Wanted: the housing that gathers the air of a robot vacuum's fan. The datum is the fan's axis, seen from the floor side: x right, y forward. Depths run from the fan plate's inner face toward the robot's top.

- Impeller: 58 across, depth 2.9 to 11.7, 11,000 rpm anticlockwise.
- Plate: closes your open side. Air leaves through its window, x −38 to −19, y −35 to −16. Its two hooks, 6 wide, stand at (−43, −5) and (37.5, 0) and catch outward-facing edges at depth 7.5.
- Screws, 2.9 x 16, pass at (39.8, 23), (−40, 23) and (26.4, −37.5).
- Bin: a 28 mm opening ringed with soft foam, free face at depth 17.5. You reach it through a 33 mm hole in the bay's floor, depth 15.5 to 17.5.

With the bin out, fingers must not reach the impeller. Fine dust passes. 100,000 a year.

Air has to be collected evenly and turned toward the window. The wall is therefore a spiral: it stands about 31 mm from the axis at the tongue and opens anticlockwise to 40 mm at the outlet. That leaves some 2 mm beside the impeller at the closest point and 11 at the widest.

I mould it in ABS; walls are 2 mm and the core forms spiral and eye in one pull. The chamber is 12.5 deep, which leaves 0.8 mm over the blades.

A neck with a 28 mm eye rises to depth 18.8 and squeezes the bin's foam by 1.3 mm. Three bars cross the eye with gaps of about 6 mm, to keep fingers out. A 2 mm flange carries three screw ears. Two lugs give the plate's hooks their edges, so the fan unit holds together before it is screwed down.

The model, in CadQuery:

```python
"""Fan scroll. The fan's axis is x = y = 0. The fan plate's inner face lies at z = 42.5,
and z falls toward the robot's top: depth = 42.5 - z."""

import math
import cadquery as cq

WALL, RIB = 2, 1.4
DRAFT = 0.6
COVE = WALL / 2
EAR_D = 8.8
EAR_T = 2
CLEAR_D = 3.2
HOOK_LUG = 1  # snap hooks
HOOK_DEPTH, HOOK_WIDTH = 7.5, 6
FAN_PLATE_Z = 44.5
FAN_TOP_Z = 28
FAN_EYE_D = 28
SCROLL_R, SCROLL_STEP, SCROLL_TONGUE_X, SCROLL_END_Y = 40, 2.6, -17.8, -37  # the radius grows by a step in each quarter
GUARD_XS = (-7, 0, 7)
FAN_EARS, FAN_HOOK_PLACES = [(39.8, 23), (-40, 23), (26.4, -37.5)], [(-43, -5, 180), (37.5, 0, 0)]
BIN_SHALLOW_Z = 21
GASKET_T = 4
SQUEEZE = 1.3


def polar(r, angle, about=(0, 0)):
    return about[0] + r * math.cos(math.radians(angle)), about[1] + r * math.sin(math.radians(angle))


def bearing(a, b):
    """Direction from a to b, in degrees."""
    return math.degrees(math.atan2(b[1] - a[1], b[0] - a[0]))


def level(z):
    return cq.Workplane("XY", origin=(0, 0, z))


def belt(z, a, ra, b, rb):
    """The outline of a belt round two circles (centre, radius)."""
    way = bearing(a, b)
    normal = math.degrees(math.acos((ra - rb) / math.dist(a, b)))
    return (
        level(z)
        .moveTo(*polar(rb, way - normal, b))
        .threePointArc(polar(rb, way, b), polar(rb, way + normal, b))
        .lineTo(*polar(ra, way + normal, a))
        .threePointArc(polar(ra, way + 180, a), polar(ra, way - normal, a))
        .close()
    )


BAY_SHALLOW_Z = BIN_SHALLOW_Z + GASKET_T


def scroll_outline(z, grow=0):
    """A spiral of four arcs that ends in a straight outlet toward the rear."""
    half = SCROLL_STEP / 2
    corner_r, tongue_r = 1.5, 3
    left = (-SCROLL_R + corner_r, SCROLL_END_Y + corner_r)
    right = (SCROLL_TONGUE_X - corner_r, SCROLL_END_Y + corner_r)

    # the tongue's round touches the outlet's side and the smallest arc
    last = (half, -half)
    last_r = SCROLL_R - half - 3 * SCROLL_STEP
    tongue_x = SCROLL_TONGUE_X + tongue_r
    tongue = (tongue_x, -half - math.sqrt((last_r + tongue_r) ** 2 - (tongue_x - half) ** 2))
    touch = bearing(last, tongue)

    corner_r, tongue_r, last_r = corner_r + grow, tongue_r - grow, last_r + grow
    outline = (
        level(z)
        .moveTo(*polar(corner_r, 180, left))
        .threePointArc(polar(corner_r, 225, left), polar(corner_r, 270, left))
        .lineTo(*polar(corner_r, 270, right))
        .threePointArc(polar(corner_r, 315, right), polar(corner_r, 0, right))
        .lineTo(*polar(tongue_r, 180, tongue))
        .threePointArc(polar(tongue_r, touch / 2 + 180, tongue), polar(tongue_r, touch + 180, tongue))
        .threePointArc(polar(last_r, (touch - 90) / 2, last), polar(last_r, -90, last))
    )
    for k, centre in [(2, (half, half)), (1, (-half, half)), (0, (-half, -half))]:
        r = SCROLL_R + grow - half - k * SCROLL_STEP
        outline = outline.threePointArc(polar(r, 135 - 90 * k, centre), polar(r, 180 - 90 * k, centre))
    return outline.close()


rim = FAN_PLATE_Z - WALL
eye_z = BAY_SHALLOW_Z - SQUEEZE

scroll = (
    scroll_outline(rim, WALL)
    .extrude(FAN_TOP_Z - rim, taper=DRAFT)
    .faces("<Z").edges().fillet(COVE + WALL)
)
for ear in FAN_EARS:
    outline = belt(rim, ear, EAR_D / 2 - 0.5, (ear[0] / 2, ear[1] / 2), EAR_D / 2)
    scroll = scroll.union(outline.extrude(-EAR_T, taper=DRAFT))

# What the hooks catch
lugs = (
    level(rim)
    .pushPoints([polar(HOOK_LUG, heading + 180, (x, y)) for x, y, heading in FAN_HOOK_PLACES])
    .rect(2 * HOOK_LUG, HOOK_WIDTH)
    .extrude(-HOOK_DEPTH, taper=DRAFT)
)
scroll = scroll.union(lugs)

chamber = (
    scroll_outline(rim)
    .extrude(FAN_TOP_Z + WALL - rim, taper=DRAFT)
    .faces("<Z").edges().fillet(COVE)
)
scroll = scroll.cut(chamber)

collar_r = FAN_EYE_D / 2 + WALL
scroll = (
    scroll
    .union(level(FAN_TOP_Z).circle(collar_r).extrude(eye_z - FAN_TOP_Z, taper=DRAFT))
    .edges(cq.selectors.BoxSelector(
        (-collar_r - 1, -collar_r - 1, FAN_TOP_Z - 0.1),
        (collar_r + 1, collar_r + 1, FAN_TOP_Z + 0.1),
        boundingbox=True,
    ))
    .fillet(COVE)
)
scroll = scroll.cut(
    level(FAN_TOP_Z + WALL).circle(FAN_EYE_D / 2).extrude(eye_z - FAN_TOP_Z - WALL, taper=DRAFT)
)

# they keep fingers from the impeller while the bin is out
for x in GUARD_XS:
    length = 2 * math.sqrt(((FAN_EYE_D + WALL) / 2) ** 2 - x ** 2)
    bar = level(eye_z).center(x, 0).rect(RIB, length).extrude(BAY_SHALLOW_Z + 1.5 - eye_z, taper=DRAFT)
    scroll = scroll.union(bar)

scroll = scroll.cut(level(rim).pushPoints(FAN_EARS).circle(CLEAR_D / 2).extrude(-EAR_T))

result = scroll
```
